A carriage drives itself along an aluminium beam by a pinion that meshes from below with a toothed bar on the beam's front face.

Datum: the middle of the beam.

- Pinion: module 1.5, 20° pressure angle, 26 teeth, 18 mm wide; its end runs 4 mm from the beam's face.
- The pitch line is level; a bearing track starts 28.5 mm above it.
- The pinion's axis travels from −1355 to +1735 mm.
- Driving force: 880 N at peak, both ways.
- The beam's wall is 7 mm thick and takes M6 threads.
- The hall drifts by ±10 K. The beam's straightness matters to a few micrometres, so nothing may pull on it as it grows.
- One per machine, 15 a year.

The teeth need steel, but the beam is aluminium. Screwed down all along, this bar could pull on the beam with as much as 600 mm² x 206 000 x 11e-6 = 1.4 kN per kelvin and bow it.

- **Fixing:** two countersunk M6 holes, 65 mm either side of the middle, take the driving force.
- **Sliding:** 28 slots, 11 x 8.2 mm and 130 mm apart, run on 8 mm shoulder screws. They allow 1.5 mm each way; the outermost, 1885 mm out, needs 0.2 mm for 10 K.
- **Section:** 20 mm wide, which gives 16 mm of contact with the pinion, and 30 mm high, up to the track.
- **Length:** 834 teeth, 3930 mm, which covers the pinion's whole travel.
- **Material and process:** bright C45 bar, sawn, its teeth and slots milled, its two holes drilled and countersunk, then oiled.

CAD program (build123d, mm):

```python
"""Y rack, its teeth downward.

The origin is the middle of the rack's length, on the pitch line and on the face that lies against the beam.
It stands 8.06 to the right (+x) of the beam's middle and 189.5 above it.
"""

import math
from build123d import *

UP = (0, 0, 1)
FRONT = (0, -1, 0)
BOTH = (-1, 1)
CLEAR = {3: 3.4, 4: 4.5, 5: 5.5, 6: 6.6, 8: 9, 10: 11, 12: 13.5, 24: 26}
SUNK_HEAD = 2.24
MODULE = 1.5
PRESSURE_ANGLE = 20
RACK_PITCH = math.pi * MODULE
RACK_W, RACK_H, RACK_SCREW_Z = 20, 30, 17
Y_RACK_TEETH, Y_RACK_ANCHORS = 834, (-65, 65)
Y_RACK_GUIDES, RACK_SLOT = [s * (195 + 130 * k) for s in BOTH for k in range(14)], (11, 8.2)


def at(origin, z=UP, x=None):
    """The place at origin whose z and x axes point the given ways."""
    return Location(Plane(origin, x_dir=x, z_dir=z))


def tan(degrees):
    return math.tan(math.radians(degrees))


def symmetric(points):
    """One half of an outline, followed by its mirror image."""
    return [*points, *[(-p[0], *p[1:]) for p in reversed(points)]]


teeth = Y_RACK_TEETH
screws = Y_RACK_ANCHORS
slots = Y_RACK_GUIDES

half, slope = teeth * RACK_PITCH / 2, tan(PRESSURE_ANGLE)
gap = symmetric([(-RACK_PITCH / 4 - MODULE * slope, -MODULE), (-RACK_PITCH / 4 + 1.25 * MODULE * slope, 1.25 * MODULE)])
flanks = [((k + 0.5) * RACK_PITCH - half + u, z) for k in range(teeth) for u, z in gap]
corners = [(-half, RACK_H - MODULE), (-half, -MODULE), *flanks, (half, -MODULE), (half, RACK_H - MODULE)]
with BuildPart() as bar:
    extrude(Face(Wire.make_polygon([(x, 0, z) for x, z in corners])), RACK_W, dir=FRONT, clean=False)
    with Locations(*[at((x, -RACK_W, RACK_SCREW_Z), FRONT) for x in screws]):
        CounterSinkHole(CLEAR[6] / 2, SUNK_HEAD * 6 / 2, RACK_W, counter_sink_angle=90)
    for x in slots:
        with BuildSketch(Plane.XZ), Locations((x, RACK_SCREW_Z)):
            SlotOverall(*RACK_SLOT)
    if slots:
        extrude(amount=RACK_W, mode=Mode.SUBTRACT, clean=False)

result = bar.part
```
